Ten steel splitter plates cool the arc in a small breaker. Two side pieces, one at each side, must space them and tie them into a stack that can be handled as one. You design the side piece.

Measure from the middle of the stack.
- Plates: 0.8 mm thick, at 1.8 mm pitch. Each has a tab on either side, 5 mm long in height and centred, standing 1.6 mm out from the plate's edge. The tabs are to be upset over the side piece, which needs about 0.8 mm of tab.
- Case ribs stop the stack endwise at 9.6 mm either way.
- More ribs back up the side piece 1.0 mm outside the plates' edges, at 4 to 5 mm above and below the middle.

It must insulate plate from plate and survive brief arcs beside it. Number needed: 4,000,000 a year.

Heat rules out ordinary thermoplastics this close to the arc, and four million flat pieces call for a punch. Vulcanised fibre suits both: it insulates, chars slowly instead of melting, and punches cleanly from strip at one stroke.

At 0.8 mm thick it takes half of each 1.6 mm tab and leaves the other half to be upset. It also stays 0.2 mm clear of the ribs behind it.

The outline is 19 × 12 mm with 0.5 mm corners. The length leaves 0.1 mm to the stop at each end; the height reaches past the backing ribs at 5 mm.

Ten slots of 0.9 × 5.2 mm, at 1.8 mm pitch, give each tab 0.1 mm of play in thickness and 0.2 mm in height. The webs between them are 0.9 mm wide, a little more than the sheet's thickness, so they survive the punch.

The part in FreeCAD (millimetres):

```python
"""Plate holder."""

import FreeCAD as App
import Part
from FreeCAD import Vector

PLAY = 0.1
SPLITTERS = 10
SPLITTER_PITCH = 1.8
SPLITTER_T = 0.8
HOLDER_L, HOLDER_H, HOLDER_T, HOLDER_R, TAB_L = 19, 12, 0.8, 0.5, 5
HOLDER_SLOT = (SPLITTER_T + PLAY, TAB_L + 2 * PLAY)

holder = Part.makeBox(HOLDER_L, HOLDER_H, HOLDER_T,
                      Vector(-HOLDER_L / 2, -HOLDER_H / 2, -HOLDER_T / 2))
corners = [e for e in holder.Edges if e.BoundBox.ZLength > HOLDER_T / 2]
holder = holder.makeFillet(HOLDER_R, corners)

slot_l, slot_h = HOLDER_SLOT
slots = []
for i in range(SPLITTERS):
    x = (i - (SPLITTERS - 1) / 2) * SPLITTER_PITCH
    slots.append(Part.makeBox(slot_l, slot_h, HOLDER_T + 2,
                              Vector(x - slot_l / 2, -slot_h / 2, -HOLDER_T / 2 - 1)))
holder = holder.cut(Part.makeCompound(slots))

result = holder
Part.show(result)
```
